A vise's two jaws slide in a 60 degree dovetail, and this piece takes up the play along one flank. Measured from the top of the way, the dovetail is 15 deep; between the body's flank and the jaws' flank there is 5.5 mm, measured level, over 200 mm between two end plates. Six level M6 set screws press on it from the body's side, 6.5 below the top and 32.5 apart, centred on the length. Their dog points are 4 across and 3 long. Each jaw is 48 long, slides 51 mm, and under full grip pushes square to the flank with about 8 kN while trying to lift. The piece must neither creep along nor ride up. Oil, chips and coolant reach it. About 1,500 are wanted yearly.

Square to the flank, 5.5 mm of level room is 4.76 mm. I make the strip 4.7 thick, so after 0.06 mm of give the body's wall backs it between the screws. A thinner strip would have to carry 8 kN as a beam from screw to screw.

The section is a parallelogram, 12 mm deep, set 0.5 below the top. Its two sharp edges get 0.6 mm lands, since a knife edge would chip once hard. At 199.6 long it fits between the end plates with 0.4 to spare.

Six seats, 4.1 across and 1.5 deep, hold the dog points and keep the strip from creeping or lifting. They are sunk 30 degrees off square to the back, so that their flat floors lie square to the level screws.

It is milled from C45 bar with one section all along, hardened to 45 HRC against the sliding jaws, and ground.

The part in CadQuery (millimetres):

```python
"""Gib."""

from math import cos, radians, tan
import cadquery as cq

BODY_L = 200
WAY_ANGLE = 60
GIB_SCREWS = 6
GIB_PITCH = 32.5
GIB_SCREW_DROP = 6.5
FLANK = 1 / tan(radians(WAY_ANGLE))  # a flank moves out so far for each mm down
GIB_T = 4.7
GIB_DROP = 0.5
GIB_H, GIB_LAND = 12, 0.6  # depth, and the lands on its two sharp edges
GIB_L = BODY_L - 0.4
DOG_D = 4
SPOT_D, SPOT_DEPTH = DOG_D + 0.1, 1.5  # flat-bottomed seats for the set screws' dog points
GIB_YS = [(i - (GIB_SCREWS - 1) / 2) * GIB_PITCH for i in range(GIB_SCREWS)]


def gib_section():
    """(x, z) with the back on z = 0 and the line of the set screws at x = 0."""
    lean = radians(90 - WAY_ANGLE)
    top, bottom = -(GIB_SCREW_DROP - GIB_DROP) / cos(lean), (GIB_H + GIB_DROP - GIB_SCREW_DROP) / cos(lean)
    upper_land, lower_land = top - (GIB_T - GIB_LAND) * FLANK, bottom - GIB_LAND * FLANK
    return [(top, 0), (upper_land, GIB_LAND - GIB_T), (upper_land, -GIB_T), (bottom - GIB_T * FLANK, -GIB_T), (lower_land, -GIB_LAND), (lower_land, 0)]


spots = (
    cq.Workplane("XY")
    .transformed(rotate=(0, 90 - WAY_ANGLE, 0))
    .pushPoints([(0, y) for y in GIB_YS])
    .circle(SPOT_D / 2)
    .extrude(SPOT_DEPTH, both=True)
)

gib = (
    cq.Workplane("XZ")
    .polyline(gib_section())
    .close()
    .extrude(GIB_L / 2, both=True)
    .cut(spots)
)

result = gib
```
